We need the beam that carries one side of a travelling gantry on a bench router. Take the beam's underside as datum. It rests on two cross members whose outer faces are 950 mm apart, with a clear span of 700 mm between supports. An end plate at each end takes M5 screws at 10 and 50 mm height. On the outer face, a 15 mm wide profile rail, 840 mm long, runs at 50 mm height with M4 screws every 60 mm. Belt clamps sit at 30 mm height and travel stops at 10 mm, both M4, and the fitter must be able to shift the stops along the beam. A support under the beam also takes an M4 screw. The worst load is about 220 N downwards, moving along the rail. Dry workshop, wood dust. 400 a year.

Three fastening lines 20 mm apart, at 10, 30 and 50 mm, point to a slot profile on a 20 mm grid. I use a 20 x 60 mm section standing on edge. For the same outline, that is about 8.4 times as stiff against the gantry's weight as lying flat.

It is extruded in 6063-T6. 400 beams are 380 m of profile a year, and the slots come free along the whole length. The rail, clamps and stops all hold on T-nuts, so no hole is drilled in the long faces and the stops can slide. The slot in the underside takes the support's screw.

The beam is sawn to 950 mm, flush with the cross members, so that the end plates lie flat across both. The section has three core holes. Only the outer two, at 10 and 50 mm, are tapped M5, 15 mm deep at each end, because the end plates use no more.

The model, in CadQuery:

```python
"""Side beam, drawn on end: z runs along it, and x is the height, counted from the beam's middle, 30 mm above its underside."""

import cadquery as cq

TAP_DRILL = {2: 1.6, 3: 2.5, 4: 3.3, 5: 4.2}
GRID = 20
SLOT_MOUTH, SLOT_LIP, SLOT_INSIDE, SLOT_SIDE, SLOT_DEPTH = 6.2, 1.6, 11, 3.3, 6
SLOT_FLOOR = SLOT_INSIDE - 2 * (SLOT_DEPTH - SLOT_SIDE)
PROFILE_WALL, PROFILE_CORNER = 1.8, 1.5
PORT_TAP = 15  # M5 in the core holes
BASE_DEPTH = 950

SIDE_BEAM_TAPS = [(-GRID, 0), (GRID, 0)]
nx = 3
ny = 1
length = BASE_DEPTH
taps = SIDE_BEAM_TAPS
cores = [((k - (nx - 1) / 2) * GRID, 0) for k in range(nx)]

slot = [(SLOT_MOUTH / 2, 0), (SLOT_MOUTH / 2, SLOT_LIP), (SLOT_INSIDE / 2, SLOT_LIP), (SLOT_INSIDE / 2, SLOT_SIDE), (SLOT_FLOOR / 2, SLOT_DEPTH)]
slot = [(-u, v) for u, v in slot] + slot[::-1]

rib = GRID / 2 - SLOT_INSIDE / 2 - PROFILE_WALL
bay = [(-SLOT_DEPTH, GRID / 2 - SLOT_FLOOR / 2), (-rib, GRID / 2 - SLOT_FLOOR / 2 - SLOT_DEPTH + rib), (-rib, PROFILE_WALL)]  # half the hollow between two cells, from the face inward
bay = bay + [(-u, v) for u, v in bay[::-1]]
void = [(s * u, s * (v - GRID / 2)) for s in (1, -1) for u, v in bay]

member = (
    cq.Workplane("XY")
    .rect(nx * GRID, ny * GRID)
    .extrude(length)
    .edges("|Z")
    .fillet(PROFILE_CORNER)
)

# slots in the two wide faces, then in the two narrow ones
groove = cq.Workplane("XY").polyline(slot).close().extrude(length)
for x, _ in cores:
    wide = groove.translate((x, -ny * GRID / 2, 0))
    member = member.cut(wide).cut(wide.rotate((0, 0, 0), (0, 0, 1), 180))
narrow = groove.translate((0, -nx * GRID / 2, 0))
for angle in (90, -90):
    member = member.cut(narrow.rotate((0, 0, 0), (0, 0, 1), angle))

# hollows between the cells
hollow = cq.Workplane("XY").polyline(void).close().extrude(length)
for k in range(nx - 1):
    member = member.cut(hollow.translate(((k - (nx - 2) / 2) * GRID, 0, 0)))

# core holes, opened out at both ends for the taps
member = member.cut(cq.Workplane("XY").pushPoints(cores).circle(TAP_DRILL[5] / 2).extrude(length))
member = member.cut(cq.Workplane("XY").pushPoints(taps).circle(5 / 2).extrude(PORT_TAP))
member = member.cut(cq.Workplane("XY").workplane(offset=length).pushPoints(taps).circle(5 / 2).extrude(-PORT_TAP))

result = member
```
